This upright wall closes the inner side of a box in a quadcopter's frame, between two decks 50 mm apart, each 2 mm thick. Measure from the middle of the wall's foot on the lower deck. Bulkhead faces stand 79 mm to either side, and both decks have slots 16.2 x 1.5 mm at 0 and ±62 mm.

The same part serves left and right. Power leads must pass through: two of 6.5 mm, at ±9 mm and 22 mm up on the right, at ±5.5 mm and 13 mm up on the left. To each side of them comes a group between 27 and 50 mm out, centred 10 to 12 mm up. A hard yaw twists the box, 99 mm wide and 52 mm high, with 41 N·m. We need 200 a year.

Twist in a closed box becomes shear round its walls: 41 N·m / (2 x 99 x 52 mm²) = 4 N/mm, or 200 N over the wall's height. That is little, so 1 mm of 6061 sheet, laser cut, is enough.

The wall is 157.6 mm long, which leaves 0.2 mm at each bulkhead. Three 16 mm tabs on each long edge locate it in the deck slots for bonding. They stand out 1.8 mm, so they stay below the decks' outer faces.

Three windows pass the leads. The middle one is 30 x 24 mm, which takes either pair of 6.5 mm leads, and the outer two are 30 x 16 mm. All start 4 mm above the deck, which leaves an unbroken strip along the bonded edge. At the middle window 26 mm of height remains, so the mean shear stress is 200 / 26 = 7.7 MPa. Corners have a 4 mm radius.

The right-hand pair of leads passes only 2.75 mm from the middle window's edges. On bare edges of 1 mm sheet, leads shaken in flight could chafe through and short on the frame. So the windows are deburred and, before the wall is bonded in, lined with slotted nylon edging, at most 1.5 mm thick inside the window and 3 mm deep on the faces. That leaves 27 x 21 mm in the middle and 27 x 13 mm in the outer windows, which still clears every lead.

The model, in OpenSCAD:

```openscad
// Middle web. Between the bulkheads, with windows for the power leads.
// The windows are deburred, and lined with slotted nylon edging before the wall is bonded in.
// X runs along the wall and Y upward; the origin is at mid-height, 25 mm above the wall's foot.

$fn = 96;

FRAME_H = 50;
DECK_T = 2;
TAB_L = 16;
TAB_PLAY = 0.2;
WEB_T = 1;
WEB_TABS = [-62, 0, 62];
WEB_WINDOWS = [[0, -9, 30, 24], [38, -13, 30, 16], [-38, -13, 30, 16]];  // centre along the wall, centre from mid-height, length, height
BULKHEAD_Y = 84;
BULKHEAD_T = 10;

// Rounded rectangles from rows of x, y, width, length.
module pads(rows, radius) {
    for (row = rows)
        translate([row[0], row[1]])
            offset(r = radius)
                square([row[2] - 2 * radius, row[3] - 2 * radius], center = true);
}

// A strip that stands between the decks, from start to end along the body.
module wall_outline(start, end, tabs) {
    translate([(start + end) / 2, 0])
        square([end - start, FRAME_H], center = true);
    for (y = tabs)
        translate([y, 0])
            square([TAB_L, FRAME_H + 2 * (DECK_T - TAB_PLAY)], center = true);
}

half = BULKHEAD_Y - BULKHEAD_T / 2 - TAB_PLAY;

linear_extrude(WEB_T)
    difference() {
        wall_outline(-half, half, WEB_TABS);
        pads(WEB_WINDOWS, 4);
    }
```
